Each arm of a spraying drone ends in an open-topped metal box, with the speed controller inside. This part closes the box and carries the motor on top.

Datum: motor axis; X points outward along the arm; mm.
- The box's rim runs from x −47 to 43 and is 48 wide, with 5 mm corners. Threaded M3 holes: x −42.5 and 38.5, y ±19.5.
- The motor is screwed from below: four M3 on a 32 mm circle, at 45° to X.
- A turning screw head, 7.6 across, reaches 2.2 below the motor's face on the axis. The washer above it turns too: 10.4 across, its underside level with that face.
- Three motor leads pass down at x −23.5 in an oval grommet for an opening 8 along X by 16 across, corners 3.5.
- The motor lifts with up to 80 N and twists with 2.5 N m.
- Chemical drift, and heat from the motor.
- 1,200 a year; keep it light and cheap.

Lift tries to pull the plate off the box, so the four corner screws carry it and the plate bends between them. I take phenolic laminate, 2 mm thick. It is light, stands the motor's warmth and needs only a router.

Seen as a beam between the screw rows, 81 mm apart, it bends most at the motor screws. There, 38 N × 31 mm over a section of 41.6 × 2² / 6 = 27.7 mm³ gives about 43 MPa, under half of what such laminate bears. The motor's metal base stiffens the middle further.

The outline follows the box's rim, so nothing sticks out to catch another arm. A 12 mm centre hole leaves 2.2 mm round the turning screw head, and 0.8 mm round its washer, which would rub on the plate if the hole were smaller than 10.4 mm. The lead opening is cut to the grommet's 8 × 16 mm, and its 3.5 mm corners suit a small cutter. All screw holes are 3.2 mm.

CAD program (CadQuery, mm):

```python
"""Motor plate."""

import math
import cadquery as cq

M3_PLATE = 3.2
SHEET_T = 2
BOX_X = (-47, 43)
BOX_W = 48
BOX_ROUND = 5
BOX_SCREWS = [(x, y) for x in (-42.5, 38.5) for y in (-19.5, 19.5)]
MOTOR_BOLTS = 32
BASE_WINDOW_R = 23.5
PLATE_SHAFT_HOLE, PHASE_HOLE, PHASE_HOLE_R = 12, (8, 16), 3.5


def polar(r, angle):
    return r * math.cos(math.radians(angle)), r * math.sin(math.radians(angle))


def rounded_plate(x, length, width, radius):
    return (
        cq.Workplane("XY")
        .center(x, 0)
        .rect(length, width)
        .extrude(SHEET_T)
        .edges("|Z")
        .fillet(radius)
    )


MOTOR_SCREWS = [polar(MOTOR_BOLTS / 2, 45 + 90 * k) for k in range(4)]

plate = rounded_plate(sum(BOX_X) / 2, BOX_X[1] - BOX_X[0], BOX_W, BOX_ROUND)
screw_holes = (
    cq.Workplane("XY")
    .pushPoints(BOX_SCREWS + MOTOR_SCREWS)
    .circle(M3_PLATE / 2)
    .extrude(SHEET_T)
)
shaft_hole = cq.Workplane("XY").circle(PLATE_SHAFT_HOLE / 2).extrude(SHEET_T)
phase_hole = rounded_plate(-BASE_WINDOW_R, *PHASE_HOLE, PHASE_HOLE_R)

result = plate.cut(screw_holes).cut(shaft_hole).cut(phase_hole)
```
